A plug-in obstacle sensor sends infrared light to four sides and listens with one receiver on top. Its upper housing must keep the emitters' light from reaching the receiver inside.

Datum: ground under the craft's middle; y rearward, z up.

1. The lower housing meets it at z = 64.5: 21.8 mm wide, y from -15.2 to 7.7, with bulges to x = ±15.3 at y = -7.1.
2. The circuit board's top is at z = 61.0. 1.4 mm screws come up through it at (±5.6, -13.2) to z = 64.1, and should hold both housings and the board.
3. The receiver stands at (0, -7.1): a dome 5.0 mm across, with a 5.8 mm flange at z = 66.7 and its top at z = 75.3. The dome must see all round from z = 72 up.
4. 3 mm emitters lie on the seam and look out at both sides, at y = -7.1, and at the rear, at x = 0.
5. A front cap slips over the end; its inside is 19.96 × 12.76 mm.
6. Make 100,000 a year.

Stray light inside the housing would blind the receiver, so the main feature is a tube. It hangs from the roof round the receiver and ends 0.1 mm above the board. Its bore is 6.3 mm at the mouth, which passes the 5.8 mm flange, and its wall is 1.0 to 1.2 mm.

The roof's top is at z = 71.8, just below the height from which the dome must see. The dome passes through a 5.3 mm hole.

I mould the hood in ABS with 1.1 mm walls. The mould parts through the emitters' axes, so each side and rear port is a half-round, 3.3 mm across, and needs no side core. The outer walls lean in 1.5° from the seam so that they release.

Two bosses reach down to the board's top. The screws clamp the board between them and the lower housing and get 3.1 mm of thread, so two screws hold all three pieces. A spigot 2.6 mm long in front takes the cap.

The model, in FreeCAD:

```python
"""Sensor hood."""

import math
import FreeCAD as App
import Part
from FreeCAD import Vector

THIN = 1.1
PIN_DRAFT = 0.6
SMALL_PILOT = 1.05
SMALL_BOSS = 3.2
SMALL_BOARD_T = 0.8
SENSOR_Y, SENSOR_Z, SENSOR_HALF, SENSOR_RISE, SENSOR_R = -7.1, 64.5, 10.9, 7.3, 4.0
SENSOR_CAP_Y = -15.2
SENSOR_BACK_Y = 7.7
SPIGOT_L = 2.6
BULGE_X, BULGE_L, BULGE_RISE, SENSOR_BLEND = 15.3, 13.0, 3.4, 0.8
SENSOR_BOARD_Z, SENSOR_SCREWS = 60.2, [(-5.6, -13.2), (5.6, -13.2)]
LED_D = 3.0
DOME_D = 5.0
BAFFLE_BORE = 6.1


def slope(angle):
    return math.tan(math.radians(angle))


def outline(points, radii, inset=0.0):
    """A flat polygon, its corners rounded."""
    corners = []
    for i, (p, radius) in enumerate(zip(points, radii)):
        u = (points[i - 1] - p).normalize()
        v = (points[(i + 1) % len(points)] - p).normalize()
        half = u.getAngle(v) / 2
        inward = (u + v).normalize()
        tip = p + inward * (inset / math.sin(half))
        if radius:
            r = radius - inset
            reach = r / math.tan(half)
            middle = tip + inward * (r / math.sin(half) - r)
            corners.append((tip + u * reach, middle, tip + v * reach))
        else:
            corners.append((tip,))
    edges = []
    for i, corner in enumerate(corners):
        if len(corner) == 3:
            edges.append(Part.Arc(*corner).toShape())
        following = corners[(i + 1) % len(corners)]
        edges.append(Part.LineSegment(corner[-1], following[0]).toShape())
    return Part.Wire(edges)


def pins(spots, d, z0, z1, draft=PIN_DRAFT):
    """Bosses or core pins, d across at z0, which narrow toward z1."""
    length, way = abs(z1 - z0), Vector(0, 0, math.copysign(1, z1 - z0))
    return [Part.makeCone(d / 2, d / 2 - length * slope(draft), length, Vector(x, y, z0), way) for x, y in spots]


def lead_in(spots, d, z, way, size=0.3):
    """The chamfer at the mouth z of holes that run along way."""
    return pins(spots, d + 2 * size, z, z + way * (size + 0.2), 45)


def pilots(spots, d, z0, z1):
    """Cored holes for thread-forming screws, d across at half depth, entered at z0."""
    mouth = d + abs(z1 - z0) * slope(PIN_DRAFT)
    return pins(spots, mouth, z0, z1) + lead_in(spots, mouth, z0, math.copysign(1, z1 - z0), 0.2)


def both(shape):
    return [shape, shape.mirror(Vector(0, 0, 0), Vector(1, 0, 0))]


def sensor_plan(inset, y):
    """The housing's section, which leans in from the seam both ways."""
    half, rise = SENSOR_HALF - inset, SENSOR_RISE - inset
    lean = rise * slope(1.5)
    corners = [(half, 0), (half - lean, rise), (lean - half, rise), (-half, 0), (lean - half, -rise), (half - lean, -rise)]
    points = [Vector(x, y, z + SENSOR_Z) for x, z in corners]
    return Part.Face(outline(points, [SENSOR_R - inset if z else 0 for x, z in corners]))


def sensor_body(inset):
    """The hood, with its side bulges and the spigot for the cap."""
    back_wall = Part.makeBox(40, 10, 40, Vector(-20, 0, -20))
    back_wall.rotate(Vector(0, 0, 0), Vector(1, 0, 0), 1.5)
    back_wall.translate(Vector(0, SENSOR_BACK_Y - inset, SENSOR_Z))
    start = SENSOR_CAP_Y + inset
    body = sensor_plan(inset, start).extrude(Vector(0, SENSOR_BACK_Y + 2 - start, 0)).cut(back_wall)
    if not inset:
        back = max(body.Faces, key=lambda f: f.CenterOfMass.y)
        body = body.makeFillet(SENSOR_BLEND, back.Edges)

    spigot = sensor_plan(inset * 1.1 + 0.95, SENSOR_CAP_Y - SPIGOT_L - inset).extrude(Vector(0, SPIGOT_L + inset + 3, 0))

    x, y = BULGE_X - inset, BULGE_L / 2 - inset
    plan = [(x, 0.8 - y), (x, y - 0.8), (9, y + 0.3), (-9, y + 0.3), (-x, y - 0.8), (-x, 0.8 - y), (-9, -y - 0.3), (9, -y - 0.3)]
    radii = [3.2 - inset if abs(px) > 10 else 0 for px, py in plan]
    z0, z1 = SENSOR_Z - (0.5 + inset), SENSOR_Z + BULGE_RISE - inset * 1.1
    bottom = outline([Vector(px, py + SENSOR_Y, z0) for px, py in plan], radii)
    top = outline([Vector(px, py + SENSOR_Y, z1) for px, py in plan], radii, (z1 - z0) * slope(3))
    bulges = Part.makeLoft([bottom, top], True, True)
    if not inset:
        roof = max(bulges.Faces, key=lambda f: f.CenterOfMass.z)
        bulges = bulges.makeFillet(SENSOR_BLEND, roof.Edges)
    return body.multiFuse([spigot, bulges]).removeSplitter()


def sensor_eyes():
    """Ports of the side and rear emitters, on the seam."""
    r = (LED_D + 0.3) / 2
    return [
        Part.makeCylinder(r, 40, Vector(20, SENSOR_Y, SENSOR_Z), Vector(-1, 0, 0)),
        Part.makeCylinder(r, 12, Vector(0, 0, SENSOR_Z), Vector(0, 1, 0)),
    ]


def sensor_half():
    rim = Part.makeCylinder(5.2 / 2, 1.2, Vector(BULGE_X + 0.4, SENSOR_Y, SENSOR_Z), Vector(-1, 0, 0))
    half = sensor_body(0).multiFuse(both(rim)).removeSplitter()
    half = half.common(Part.makeBox(40, 40, 20, Vector(-20, -25, SENSOR_Z)))
    half = half.cut(sensor_body(THIN))
    return half.cut(sensor_eyes()).removeSplitter()


hood = sensor_half()
hood = hood.cut(Part.makeCylinder((DOME_D + 0.3) / 2, 6, Vector(0, SENSOR_Y, SENSOR_Z + 4)))

# A tube down to the board screens the receiver from the emitters; screw bosses
mouth, ceiling = SENSOR_BOARD_Z + SMALL_BOARD_T + 0.1, SENSOR_Z + SENSOR_RISE - THIN
hood = hood.multiFuse(pins([(0, SENSOR_Y)], BAFFLE_BORE + 2 * THIN + 0.2, ceiling, mouth)).removeSplitter()
hood = hood.cut(pins([(0, SENSOR_Y)], BAFFLE_BORE + 0.2, mouth, ceiling))
hood = hood.multiFuse(
    pins(SENSOR_SCREWS, SMALL_BOSS + 0.2, SENSOR_Z + SENSOR_RISE - 0.5, SENSOR_BOARD_Z + SMALL_BOARD_T)
).removeSplitter()
hood = hood.cut(pilots(SENSOR_SCREWS, SMALL_PILOT, SENSOR_BOARD_Z + SMALL_BOARD_T, SENSOR_Z + 4.5))

result = hood.removeSplitter()
Part.show(result)
```
